- Push handle of a trolley, removable, standing in two sockets.
- Datum: midway between the sockets, level with the frame's top, which is 292.6 mm above the floor.
- Sockets: axes at ±282.54 mm, 27.8 mm bore, with a flat seat 60.24 mm down. Handle and sockets each get a 0.08 mm coat.
- Hold-down: an M10 bolt comes up through each seat into a round nut, 22.5 mm in diameter and 12 mm high, that is welded into the leg's end, flush with it.
- Grip: 850 to 1100 mm above the floor.
- Behind the sockets: brake pedals reach 101 mm back from the socket axes, and the user's feet must clear them. Nothing may extend beyond 217 mm.
- A crossbar joins the legs 412 mm above the datum and needs straight, upright tube there.
- Load: 300 N at the grip, level or upwards, many thousands of times.
- 1,500 a year.

One S355 tube, 26.9 x 2 mm, forms both legs and the grip. The bore leaves it 0.9 mm of play before coating. A level push acts 740 mm above the seat, so each leg sees 150 x 0.74 = 111 Nm. On a modulus of 907 mm³ that is 122 MPa.

Straight legs would put the grip above the pedals and the user's feet among them. So the legs crank back at 42 degrees, from a bend about 494 mm up to the grip, 680 mm up. That moves the grip 167 mm back, 66 mm past the pedals, and places it 973 mm above the floor.

A CNC draw bender makes the four bends with a single 76 mm radius, 2.8 times the tube's diameter. The legs stay straight to about 465 mm, above the crossbar. The lower ends have 1 mm chamfers, which help them into the sockets.

The part in CadQuery (millimetres):

```python
"""Handle hoop. Origin: between the legs, level with the top of the frame."""

from math import radians, tan
import cadquery as cq

WIDTH = 600
SOCKET_D = 34.925
SOCKET_L = 67
PLATE_T = 4.76  # the plate that forms each socket's seat
TAB_RECESS = 2
HANDLE_D, HANDLE_WALL = 26.9, 2  # 3/4 inch pipe size
BEND_R, CRANK_ANGLE = 76, 42
LEG_CHAMFER = 1
CRANK_RISE = 494
GRIP_RISE = 680
SOCKET_Y = (WIDTH - SOCKET_D) / 2
LEG_DEPTH = SOCKET_L - TAB_RECESS - PLATE_T
CRANK_REACH = (GRIP_RISE - CRANK_RISE) * tan(radians(CRANK_ANGLE))

leg = [(0, -LEG_DEPTH), (0, CRANK_RISE), (-CRANK_REACH, GRIP_RISE)]
points = [(x, -SOCKET_Y, z) for x, z in leg] + [(x, SOCKET_Y, z) for x, z in leg[::-1]]
path = cq.Wire.makePolygon([cq.Vector(*p) for p in points]).fillet(BEND_R)

hoop = (
    cq.Workplane("XY", origin=(0, -SOCKET_Y, -LEG_DEPTH))
    .circle(HANDLE_D / 2)
    .circle(HANDLE_D / 2 - HANDLE_WALL)
    .sweep(path)
    .faces("<Z")
    .edges(cq.selectors.RadiusNthSelector(-1))
    .chamfer(LEG_CHAMFER)
)

result = hoop
```
